- A cross-beam under a boat's solar roof. It carries the fixed deck and holds up the folding wings on both sides when they are spread.
- Datum: the boat's centreline, at the underside of the roof sheets.
- Below: a foam lid, 220 mm wide, its top 3 mm under the datum. The beam may be let into it by 4 mm.
- Above: the deck reaches x = ±183.5. Cable ties, 3.6 mm wide, hold it to the beam at x = ±150 and ±169.
- Wings hinge at x = ±184 and end at ±383. Their own ties, also 3.6 mm wide, hang 1.1 mm below the sheet, from x = ±199 to ±218. The hinges let a wing shift 0.3 mm either way along the boat.
- Sprung catches on the wings hook under two of the three beams at x = ±270 to ±278.
- Load: 7.5 N down at a wing's tip, possibly all on one beam.
- Wet, outdoors. 60 a year.

The worst section is at the lid's edge, 273 mm from the load: 7.5 x 273 = 2,050 N mm. A flat strip, 14 x 0.8 mm, would see about 1,370 MPa there and fold. Bent to a channel 14 mm wide and 7 mm deep, the same sheet has a section modulus of 19.5 mm³ and sees 105 MPa. The 5052-H32 alloy yields near 190, bends cleanly at an inside radius of 0.8 mm and stands the wet.

The channel opens downward. Its web gives the sheets a flat seat, its legs sink 4 mm into the foam for bonding, and their lower edges serve the catches.

It is 560 mm long, so each end supports a wing 96 mm beyond the hinge. Four 4.2 mm holes take the deck's ties. Two slots, 26 x 5 mm, swallow the wings' ties, so that the wings lie flat. Slots 4 mm wide would be too narrow: a tie would have 0.2 mm a side, but the wing can shift 0.3 mm, so a tie could land on the slot's edge and hold the wing up. A width of 5 mm leaves 0.7 mm a side. The laser cuts holes and slots in the blank, and two bends finish the part. With the wings folded its ends are bare, and square lower corners, in 0.8 mm sheet, could cut the hand that frees the catches there. The blank's four corners are therefore rounded to 2 mm, which still leaves the catches a straight edge out to x = ±278, and all edges are deburred before bending.

The model, in build123d:

```python
"""Wing rest. A channel across the lid, tied under the deck; its ends, slotted for the wings' ties, carry the open wings."""

from build123d import *

SIDES = STARBOARD, PORT = -1, 1  # along x; the bow is toward -y
HINGE_X = 184
TIE_AT = (15, 34)
TIE_HOLE = 4.2
REST_X, REST_W, REST_H, REST_T, REST_SLOT = 280, 14, 7, 0.8, (26, 5)  # a channel under each pair of hinges, bonded into the lid
REST_R = 2  # the blank's corners, near the hand that frees the catches; deburr all edges before bending
REST_HOLES = [(s * (HINGE_X - x), 0) for s in SIDES for x in TIE_AT]
REST_SLOTS = [(s * (HINGE_X + sum(TIE_AT) / 2), 0) for s in SIDES]

with BuildPart() as rest:
    with BuildSketch(Plane.YZ) as section:
        Rectangle(REST_W, REST_H, align=(Align.CENTER, Align.MAX))
        fillet(section.vertices().group_by(Axis.Y)[-1], 2 * REST_T)
        with Locations((0, -REST_T)):
            RectangleRounded(REST_W - 2 * REST_T, 2 * REST_H, REST_T, align=(Align.CENTER, Align.MAX), mode=Mode.SUBTRACT)
    extrude(amount=REST_X, both=True)
    fillet(rest.edges().filter_by(Axis.Y).group_by(Axis.Z)[0], REST_R)  # the legs' lower corners
    with BuildSketch():
        with Locations(*REST_HOLES):
            Circle(TIE_HOLE / 2)
        with Locations(*REST_SLOTS):
            RectangleRounded(*REST_SLOT, 1)
    extrude(amount=-REST_T, mode=Mode.SUBTRACT)

result = rest.part
```
